Floor under a heap of tennis balls (up to 68.6 mm, 57 N in all). Origin: ground, mid-width; y rearward, mm.

- Rests at z 376 on M5 points (±117, -25) and (±30, 141).
- Shell around it: x ±129.5, y -111 to 152. Its inward ledge lies on the deck's rim at z 396.5.
- A 208 mm feed disc turns about (0, 22), from z 353 to 386; its ribs and hub rise to z 410. Each pocket's ball drops at radius 62, direction 69° from x.
- Its gearmotor hangs below, face at z 345, peak 6 N m. Along the 55° line its M4 screws lie at +11 and -29, 14 to each side.
- A hinged guard, 28.6 mm inside, swings 30° on a 5 x 32 mm pin across that line at radius 121, z 424. Its 8 mm spring stands at radius 132, z 391.
- An M8 sensor for the falling ball is held 47 mm to its -x side, z 334.
- 2,000 a year.

Dish, well, chute and hinge post have to stand in fixed places to each other, so I mould them as one piece in ABS, 3 mm thick. At 2,000 a year the tool replaces several brackets and their screws.

The dish falls about 7° toward the disc, so balls roll in by themselves. The well has a radius of 106 mm, 2 mm more than the disc. Its floor at z 348 leaves 5 mm under the pockets for sag, but only 2.8 mm where they pass over the heads of the gearmotor's two screws at -29. That is enough so near the axis: a disc that tilts until its pockets touch the floor at radius 101 sinks 1.8 mm there.

Six ribs, 15 mm deep and 2.2 mm thick, stiffen the floor round the gearmotor, which also bears the disc's load. The drop hole is 77 mm, and a 17 mm collar below it guides the ball.

A hollow post holds the guard's pin in a press fit and houses the spring. Its sloped top stops the guard at both ends of its swing. A small fin under the floor takes the sensor. The pin's and the sensor's holes are drilled after moulding.

CAD program (build123d, mm):

```python
"""Deck."""

import math
from collections import namedtuple
from build123d import *

SKIRT_Z = 37
NECK_Z = 385
SHELL_WALL, HOPPER_WALL = 3.5, 3.4  # the melt's run from one gate sets the walls
SEAT_H = 15
SEAT_PLAY = 0.5
SEAT_IN = HOPPER_WALL + 0.4 + SEAT_PLAY
Section = namedtuple("Section", "nose bow front_w crown_w rear_w tail front_r rear_r bulge bulge_w", defaults=(0, 0))
NECK = Section(-119, 33, 134, 139, 135, 160, 26, 46)
SHELL_SKIN = {SKIRT_Z: Section(-200, 38, 148, 160, 156, 168, 30, 46),
              211: Section(-175, 34, 142, 152, 146, 164, 26, 46),
              NECK_Z: NECK}
FRAME_TOP = 376
FRAME_SCREW_Y = 141
FRAME_HEAD_X = (-30, 30)
POST_Y = -25
POST_HEAD_X = 117
GEAR_MOTOR_SCREWS = [(x, y) for x in (-14, 14) for y in (-11, 29)]
FEED_Y = 22
FEED_ANGLE = 55
POCKET_R = 62
DROP_D, DROP_ANGLE = 77, 14  # the drop hole's diameter, and its angle past the 55° line of motor and guard
DISC_Z = (353, 386)
WELL_R, WELL_Z, DECK_T = 106, 348, 3
DECK_RIB_H, DECK_RIB_T = 15, 2.2
DECK_RIBS = [((-103, 23), (30, 23)), ((-103, -23), (30, -23)), ((4, 23), (-27, 99)), ((8, -23), (30, -99)), ((-32, 23), (-74, 74)), ((-32, -23), (-74, -74))]  # x toward the drop hole
GUARD_PIVOT, GUARD_SLOPE, GUARD_LIFT, GUARD_PIN = (121, 424), 5, 30, (5, 32)  # radius and height
GUARD_DROP = 7
TOWER_W = 28
GUARD_SPRING, GUARD_SPRING_X, GUARD_SPRING_Z = (8, 1, 53), 11, 391  # outside, wire, free length; behind the pin; its seat
CHUTE_H = 17
BALL_SENSOR = (125, 47, 334)
FIN_T = 2.5
UP = (Align.CENTER, Align.CENTER, Align.MIN)


def polar(r, angle):
    return r * math.cos(math.radians(angle)), r * math.sin(math.radians(angle))


def lean(height, angle=1):
    """What a draft takes off over a height."""
    return height * math.tan(math.radians(angle))


def outline(points, radius=0):
    """A face in the XY plane; a point's third number is its own corner radius."""
    area = sum(a[0] * b[1] - b[0] * a[1] for a, b in zip(points, [*points[1:], points[0]]))
    face = Face(Wire.make_polygon([p[:2] for p in (points if area > 0 else points[::-1])]))
    for x, y, *own in points:
        if r := own[0] if own else radius:
            face = face.fillet_2d(r, [face.vertices().sort_by_distance((x, y, 0))[0]])
    return face


def half_section(points):
    """A face of (radius, z) points, to be revolved about Z."""
    return Plane.XZ * outline(points)


def mirrored(points):
    """A symmetric outline from its +x half."""
    return [*points, *((-x, *rest) for x, *rest in reversed(points))]


def pierce(d, *places, depth=8):
    """Round holes through a thin wall, at planes or locations."""
    with Locations(*places):
        Cylinder(d / 2, depth, mode=Mode.SUBTRACT)


def drafted(d, low, high, angle=1, at=(0, 0), mode=Mode.ADD):
    """A round boss or core, d across at the height low and narrowing toward high."""
    radii = (d / 2, d / 2 - lean(abs(high - low), angle))
    with Locations((*at, min(low, high))):
        Cone(*(radii if high > low else radii[::-1]), abs(high - low), align=UP, mode=mode)


def section_at(skin, z):
    """The section at height z, on the smooth curve through a skin's given sections."""
    weights = [math.prod((z - b) / (a - b) for b in skin if b != a) for a in skin]
    return Section(*(sum(w * v for w, v in zip(weights, column)) for column in zip(*skin.values())))


def half_outline(s):
    """The +x half of a section as tangent arcs (start, handle, end), from nose to tail."""
    def toward(a, b, run):
        return a + (b - a) * run / abs(b - a)

    nose, brow, corner = s.nose * 1j, s.front_w / 2 + s.nose * 1j, s.front_w + (s.nose + s.bow) * 1j
    crown, heel = s.crown_w + 0j, s.rear_w + s.tail * 1j
    points = [nose, brow, toward(corner, brow, s.front_r), corner, toward(corner, crown, s.front_r), crown, toward(heel, crown, s.rear_r), heel]
    if s.bulge_w:
        root, tip, tail = s.bulge_w + 14 + s.tail * 1j, s.bulge_w + (s.tail + s.bulge) * 1j, (s.tail + s.bulge) * 1j
        flank, edge = (root + tip) / 2, toward(tip, root, 5.5)
        points += [(heel + 3 * root) / 4, root, flank, (flank + edge) / 2, edge, tip, tip - 6]
    else:
        tail = s.tail * 1j
        points += [heel - s.rear_r]
    points += [(points[-1] + tail) / 2, tail]
    return [points[i:i + 3] for i in range(0, len(points) - 1, 2)]


def on_skin(skin, t, z, inset=0):
    """The point at station t of the outline and at height z, inset from the skin."""
    arcs = half_outline(section_at(skin, z))
    i = min(int(t), len(arcs) - 1)
    (a, b, c), f = arcs[i], t - i
    way = (b - a) * (1 - f) + (c - b) * f
    p = a * (1 - f) ** 2 + 2 * b * f * (1 - f) + c * f * f + 1j * inset * way / abs(way)
    return Vector(p.real, p.imag, z)


def ring(point, arcs):
    """A closed, symmetric wire through point(t), one spline for each arc of the outline."""
    half = [[point(i + k / n) for k in range(n + 1)] for i in range(arcs) for n in [12 if i == 2 else 6]]
    other = [[Vector(-p.X, p.Y, p.Z) for p in reversed(run)] for run in reversed(half)]
    return Wire([Edge.make_spline(run, parameters=list(range(len(run)))) for run in half + other])


def level_ring(skin, z, inset, at=None):
    """The skin's outline at height z, inset, and moved to the height at."""
    lift = Vector(0, 0, 0 if at is None else at - z)
    return ring(lambda t: on_skin(skin, t, z, inset) + lift, len(half_outline(section_at(skin, z))))


def lofted(*bands):
    """One solid from bands of rings: smooth within a band, ruled from each band to the next."""
    runs = [b for b in bands if len(b) > 1] + [[a[-1], b[0]] for a, b in zip(bands, bands[1:])]
    faces = [face for run in runs for face in Shell.make_loft(run, ruled=len(run) == 2).faces()]
    return Solid(Shell([*faces, Face(bands[0][0]), Face(bands[-1][-1])])).fix()


def neck_ring(inset, z):
    return level_ring(SHELL_SKIN, NECK_Z, inset, z)


FEED = Pos(0, FEED_Y, 0) * Rot(0, 0, FEED_ANGLE)
DROP_AT = polar(POCKET_R, DROP_ANGLE)
FEED_DRIVE = FEED * Pos(0, 0, WELL_Z - DECK_T) * Rot(0, 0, -90) * Rot(180, 0, 0)
GUARD_SEAT = Pos(GUARD_PIVOT[0], 0, GUARD_PIVOT[1]) * Rot(0, -GUARD_SLOPE, 0)
GUARD = FEED * GUARD_SEAT
RIGHT = Rot(0, 90, 0)
REAR = Rot(-90, 0, 0)
CHUTE_SENSOR = FEED * Pos(*DROP_AT, BALL_SENSOR[2]) * Rot(0, 0, BALL_SENSOR[0]) * Pos(BALL_SENSOR[1] + FIN_T, 0, 0) * RIGHT
DECK_SCREWS = [(side * POST_HEAD_X, POST_Y) for side in (-1, 1)] + [(x, FRAME_SCREW_Y) for x in FRAME_HEAD_X]
DECK_TOP, DECK_INSET = NECK_Z + SEAT_H - SHELL_WALL, SEAT_IN + SHELL_WALL + 0.8


def deck_body(depth):
    """The deck's outer body, or the room above it: a dish with a lip, and the well in its middle."""
    rise = DECK_T - depth
    lip = lofted([neck_ring(DECK_INSET + depth * 0.8 + 1.5, WELL_Z - 10), neck_ring(DECK_INSET + depth * 0.8, DECK_TOP + depth)])
    dish = [(0, WELL_Z - rise), (WELL_R - 0.8 + rise, WELL_Z - rise, 1.5 + rise), (WELL_R + rise, DISC_Z[1] - rise, 5 - rise), (200, DISC_Z[1] + 11 - rise), (200, 420), (0, 420)]
    return lip & (Pos(0, FEED_Y, 0) * Solid.revolve(half_section(dish), 360, Axis.Z))


def guard_tower():
    """A hollow post that takes the guard's pin and spring; the guard lies on its front slope, and its tail stops on the rear one."""
    pin, base = GUARD_PIVOT[0], DISC_Z[1] + 0.5
    spring, height = (pin + GUARD_SPRING_X, 0), GUARD_PIVOT[1] + 12 - base
    channel = Plane.YZ * outline(mirrored([(TOWER_W / 2 + 1, -80), (TOWER_W / 2 + 1, -3), (TOWER_W / 2 - 2, 0)]))
    with BuildPart(mode=Mode.PRIVATE) as tower:
        with BuildSketch(Plane.XY.offset(base)):
            with Locations((pin - 2, 0)):
                RectangleRounded(19, TOWER_W + 0.6, 3)
        extrude(amount=height, taper=0.6)
        drafted(GUARD_SPRING[0] + 7.6, base, base + height, 0.6, spring)
        with BuildSketch(Plane.XY.offset(DISC_Z[1] + 2)):
            with Locations((pin - 2.6, 0)):
                RectangleRounded(11, TOWER_W - 6.8, 1)
        extrude(amount=height, taper=-0.6, mode=Mode.SUBTRACT)
        drafted(GUARD_SPRING[0] + 0.6, GUARD_SPRING_Z, base + height, -0.6, spring, Mode.SUBTRACT)
        for lift, short in ((0, 0), (GUARD_LIFT / 2, 0.4), (GUARD_LIFT, 0)):
            extrude(GUARD_SEAT * Rot(0, lift, 0) * Pos(0, 0, GUARD_DROP - short) * channel, 80, both=True, mode=Mode.INTERSECT)
    return FEED * tower.part


def deck_underside():
    """The chute under the drop hole, the fin for the ball sensor's two nuts, and the ribs that carry the feed motor."""
    at, floor = DROP_AT, WELL_Z - DECK_T
    toward = Pos(*at) * Rot(0, 0, BALL_SENSOR[0])
    with BuildPart(mode=Mode.PRIVATE) as underside:
        for start, end in DECK_RIBS:
            run = Vector(end) - Vector(start)
            place = Plane(((start[0] + end[0]) / 2, (start[1] + end[1]) / 2, floor + 1), run)
            extrude(place * Face.make_rect(run.length, DECK_RIB_T), -DECK_RIB_H - 1, taper=0.7)
        drafted(DROP_D + 6, floor + 1, floor - CHUTE_H, 0.9, at)
        loft([toward * Pos(BALL_SENSOR[1] + FIN_T / 2, 0, z) * Face.make_rect(FIN_T + draft, 18 + draft) for z, draft in ((floor + 1, 0.24), (floor - 19, -0.16))])
        drafted(DROP_D + 1, floor - CHUTE_H, floor + 1, 0.8, at, Mode.SUBTRACT)
    return FEED * underside.part


def deck_moulding():
    body, room, tower, underside = deck_body(0), deck_body(DECK_T), guard_tower(), deck_underside()
    with BuildPart() as deck:
        add(body)
        for at in DECK_SCREWS:
            drafted(16.4, DECK_TOP - 6, FRAME_TOP, 1, at)
        add(room, mode=Mode.SUBTRACT)
        for at in DECK_SCREWS:
            drafted(11.6, DECK_TOP, FRAME_TOP + DECK_T, 1, at, Mode.SUBTRACT)
            pierce(5.5, (*at, FRAME_TOP))
        add([tower, underside])
        floor = FEED * Pos(0, 0, WELL_Z)
        pierce(DROP_D, floor * Pos(*DROP_AT), depth=2 * DECK_T + 0.2)
        pierce(14, floor)
        pierce(4.5, *(FEED_DRIVE * Pos(*p) for p in GEAR_MOTOR_SCREWS))
    return deck.part


GUARD_PIN_SEAT = GUARD_PIN[0] - 0.08  # a press fit

moulding = deck_moulding()
with BuildPart() as deck:
    add(moulding)
    pierce(GUARD_PIN_SEAT, GUARD * REAR, depth=TOWER_W + 4)
    pierce(8.5, CHUTE_SENSOR, depth=28)

result = deck.part
```
